This piece joins the two halves of a robot's forearm: the elbow servo's holder and the fork that carries the wrist. From the elbow axis, along the forearm, the holder's flat underside is 14.5 mm below the axis, with its hole pattern centred 20.2 mm ahead, and its body ends at 39.3 mm; the fork's web, 25 mm wide, faces back at 47.5 mm with its pattern centred level with the axis. Both patterns are four M3 holes on a 14 mm circle round an 8 mm hole, and the web's screws, with nuts, reach 6 mm back from its face. The elbow holds 0.67 N m, and up to 2.3 N m reaches the joint if the claw is blocked. We make 1,500 robots a year.

Two flat faces at right angles call for a single fold. I use 2 mm 5052-H32, laser cut and folded at 2 mm inside radius, as wide as the fork at 25 mm.

The long leg lies under the holder and the short leg against the web. The pattern centres are 27.3 mm from the web's face and 16.5 mm up from the long leg's outer face. The screw ends on the short leg stop about 2 mm short of the holder.

The weakest place is the long leg's first screw hole: 21.8 × 2 mm is 14.5 mm³, so 2.3 N m gives 160 MPa, below the roughly 190 MPa at which this sheet typically yields. Holding the arm level gives under 50 MPa. The short leg ends 12.5 mm above its pattern's centre, flush with the web.

CAD program (build123d, mm):

```python
"""L-bracket. The long leg on z = 0 along +x, the short leg's outer face on x = 0.
The web's face is x = 0 and +x points back to the elbow, whose axis is at x = 47.5, z = 16.5."""

import math
from build123d import *

SHEET, BEND_R = 2, 2  # all sheet, and its inside bend radius
BEND = SHEET + BEND_R  # from an outer face to where its bend ends
M3_HOLE = 3.2
HORN_PCD, HORN_HOLE = 14, 8  # both patterns: the screws' pitch circle, and the hole in its middle
SERVO_OFF = 10.1
U_W = 25
AXIS_H = 14.5
ELBOW_L = 47.5  # from the elbow to the forearm's U
L_LONG, L_SHORT = 38.5, 29


def polar(r, angle):
    return r * math.cos(math.radians(angle)), r * math.sin(math.radians(angle))


def circle_of(r, count, start=0):
    return [polar(r, start + k * 360 / count) for k in range(count)]


HORN_SCREWS = circle_of(HORN_PCD / 2, 4)


def holes(points, d):
    """A sketch of like holes."""
    with BuildSketch(mode=Mode.PRIVATE) as sketch:
        with Locations(*points):
            Circle(d / 2)
    return sketch.sketch


def horn_holes(*centres, middle=HORN_HOLE):
    """A sketch of the horn's pattern at each centre."""
    return holes(centres, middle) + holes([(x + u, y + v) for x, y in centres for u, v in HORN_SCREWS], M3_HOLE)


def rounded(corners, radius):
    """A sketch of a polygon, its corners listed anticlockwise, with one radius or one for each."""
    with BuildSketch(mode=Mode.PRIVATE) as sketch:
        with BuildLine():
            Polyline(*corners, close=True)
        make_face()
        for corner, r in zip(corners, radius if isinstance(radius, list) else [radius] * len(corners)):
            if r:
                fillet(sketch.vertices().sort_by_distance((*corner, 0))[0], r)
    return sketch.sketch


def channel(left, right, high):
    """A sketch of folded sheet seen along its bends: a web on y = 0 between two outer faces, and a leg up at each."""
    outside = rounded([(left, 0), (right, 0), (right, high), (left, high)], [BEND, BEND, 0, 0])
    return outside - rounded([(left + SHEET, SHEET), (right - SHEET, SHEET), (right - SHEET, high), (left + SHEET, high)], [BEND_R, BEND_R, 0, 0])


with BuildPart() as bracket:
    with BuildSketch(Plane.XZ):
        add(channel(0, 2 * L_LONG, L_SHORT))
    extrude(amount=U_W / 2, both=True)
    with BuildSketch():
        add(rounded([(0, -U_W / 2), (L_LONG, -U_W / 2), (L_LONG, U_W / 2), (0, U_W / 2)], [0, 3, 3, 0]))
        add(horn_holes((ELBOW_L - 2 * SERVO_OFF, 0)), mode=Mode.SUBTRACT)
    extrude(amount=L_SHORT, mode=Mode.INTERSECT)
    fillet(bracket.edges().filter_by(Axis.X).group_by(Axis.Z)[-1], 3)
    with BuildSketch(Plane.YZ):
        add(horn_holes((0, SHEET + AXIS_H)))
    extrude(amount=SHEET, mode=Mode.SUBTRACT)

result = bracket.part
```
